- Shows the maker's name and the ratings of an electrical cabinet, readable from a metre away.
- Goes on a flat, powder-coated steel cover, near the top left corner of the cabinet.
- Datum: the cover's top left corner. The flat area runs from 4 to 146 mm across and from 4 to 134 mm down; below that are screw heads.
- The cover is taken off for wiring, so hands and tools brush past the plate.
- It must stay on and legible for the life of the cabinet, indoors, at up to 40 °C.
- It carries no load.
- 4,000 a year.

Nothing here needs a rigid plate or holes in the cover. A self-adhesive polyester film, 0.2 mm thick, lies flat on the paint, resists wiping and leaves hardly an edge to catch a sleeve.

It measures 103 x 115 mm. That fills most of the flat area, to keep the print large, yet leaves a margin of some 15 mm or more in all, so it can be placed by hand without reaching the cover's bent edge or a screw head.

Film lifts first at its corners, so they are rounded to 5 mm. The outline is cut with a steel-rule die, which suits a few thousand a year and makes the rounded corners in the same stroke as the sides.

The part in OpenSCAD (millimetres):

```openscad
// Nameplate, seen from the front, with Y up. The origin is the middle of its back,
// which goes 74 mm across and 71 mm down from the cover's top left corner.

$fn = 96;

LABEL_T = 0.2;
WIDTH = 103;
HEIGHT = 115;
CORNER_R = 5;

linear_extrude(LABEL_T)
    offset(r = CORNER_R)
        square([WIDTH - 2 * CORNER_R, HEIGHT - 2 * CORNER_R], center = true);
```
